A vacuum gripper lifts drinks cases with a foam pad. Foam alone would collapse under the vacuum, so it needs a stiff inside that also leads air to each suction cell.

Zero is the pad's centre on the underside of a flat steel screen. The screen has 77 air slots, 10 × 2.5 mm, on a 27.5 mm grid of 7 × 11. The foam's soft face begins 57 mm lower, with a 20 × 20 mm cell under each slot. Round the sides the foam measures 240 × 345 mm at the top and about 219 × 324 mm at the lower end; leave at least 9 mm of it as a skirt. Screen and foam are glued on.

Any cell may be at −280 mbar beside an open one, and air must not cross over. Two 3 mm sensor holes in the screen, at (27.5, −147.5) and (27.5, 45), must each open into the cell they lie over. Keep it light. 60 a year.

Each cell needs its own sealed duct, so the part is an egg crate: 77 square ducts in a block of 195 × 305 × 57 mm, which leaves 9.5 mm of foam at the thinnest place.

The ducts are 25.5 mm wide with 2 mm walls. The sensor holes reach 11.5 mm from a duct's middle, so they open inside its 12.75 mm. With −280 mbar on one side, a wall bends with 0.5 × 0.028 × (25.5 / 2)² = 2.3 MPa, which is little for nylon.

A 2.5 mm floor backs the foam's webs between the cells, with a 10 mm hole into each cell.

Milling would need a 4 mm cutter, 54 mm deep, beside thin walls. A mould doesn't pay at sixty a year. Sintered PA12 needs no supports, and the open ducts let loose powder fall out. Sintered walls are porous, so the part is dipped in paint to keep the cells apart.

The part in build123d (millimetres):

```python
"""Pad core. A grid of ducts, one from each slot of the screen to its cell; its floor backs the foam's webs.
The brief's zero, on the screen's underside, lies at z = -270 here."""

import math
from build123d import *

BODY_TOP = -240
BODY_T = 21
VALVE_PLATE_T = 8
SCREEN_T = 1
FOAM_T = 72
FOAM_FACE = 15
CORE, CORE_R, CORE_WALL, CORE_FLOOR, CORE_HOLE = (195, 305), 9, 2, 2.5, 10
VALVE_PITCH = 27.5
VALVES = [(i * VALVE_PITCH, j * VALVE_PITCH) for i in range(-3, 4) for j in range(-5, 6)]  # middles of the screen's slots


def trace(points, closed=True):
    """Lines and arcs through points (u, v) or (u, v, corner), as (start, end, centre or None). corner: a radius, or a chamfer if negative."""
    stops = []
    for k, (u, v, *corner) in enumerate(points):
        p = Vector(u, v)
        if not corner or not corner[0] or (not closed and k in (0, len(points) - 1)):
            stops.append((p, p, None))
            continue
        a, b = ((Vector(*points[j % len(points)][:2]) - p).normalized() for j in (k - 1, k + 1))
        half = math.radians(a.get_angle(b)) / 2
        run = corner[0] / math.tan(half) if corner[0] > 0 else -corner[0]
        stops.append((p + a * run, p + b * run, p + (a + b).normalized() * (corner[0] / math.sin(half)) if corner[0] > 0 else None))
    steps = []
    for stop, after in zip(stops, stops[1:] + [stops[0] if closed else None]):
        steps += [stop] + ([(stop[1], after[0], None)] if after else [])
    return [step for step in steps if (step[1] - step[0]).length > 1e-6]


def outline(points, plane=Plane.XY):
    """The face inside trace(points), on a plane."""
    edges = [Edge.make_three_point_arc(a, c + ((a + b) / 2 - c).normalized() * (a - c).length, b) if c else Edge.make_line(a, b) for a, b, c in trace(points)]
    return plane.from_local_coords(Face(Wire(edges)))


def rod(d, z0, z1, places=((0, 0),), plane=Plane.XY, mode=Mode.ADD):
    """Round bars along the plane's z axis, in the part being built."""
    with Locations(*[plane.location * Pos(u, v, (z0 + z1) / 2) for u, v in places]):
        Cylinder(d / 2, abs(z1 - z0), mode=mode)


def drill(d, z0, z1, places=((0, 0),), plane=Plane.XY):
    rod(d, z0, z1, places, plane, Mode.SUBTRACT)


def slab(w, l, z0, z1, places=((0, 0),), r=0, plane=Plane.XY, mode=Mode.ADD):
    """Blocks w by l with upright corners of radius r, in the part being built."""
    faces = [outline([(u + s * w / 2, v + t * l / 2, r) for s, t in ((-1, -1), (1, -1), (1, 1), (-1, 1))], plane.offset(min(z0, z1))) for u, v in places]
    extrude(faces, abs(z1 - z0), dir=plane.z_dir, mode=mode)


BODY_BOTTOM = BODY_TOP - BODY_T
VALVE_TOP = BODY_BOTTOM
VALVE_BOTTOM = VALVE_TOP - VALVE_PLATE_T
FOAM_TOP = VALVE_BOTTOM - SCREEN_T
CORE_BOTTOM = FOAM_TOP - FOAM_T + FOAM_FACE

with BuildPart() as core:
    slab(*CORE, CORE_BOTTOM, FOAM_TOP, r=CORE_R)
    with BuildSketch(Plane.XY.offset(FOAM_TOP)):
        with Locations(*VALVES):
            RectangleRounded(VALVE_PITCH - CORE_WALL, VALVE_PITCH - CORE_WALL, CORE_WALL)
        RectangleRounded(CORE[0] - 2 * CORE_WALL, CORE[1] - 2 * CORE_WALL, CORE_R - CORE_WALL, mode=Mode.INTERSECT)
    extrude(amount=CORE_BOTTOM + CORE_FLOOR - FOAM_TOP, mode=Mode.SUBTRACT)
    drill(CORE_HOLE, CORE_BOTTOM, CORE_BOTTOM + CORE_FLOOR, VALVES)

result = core.part
```
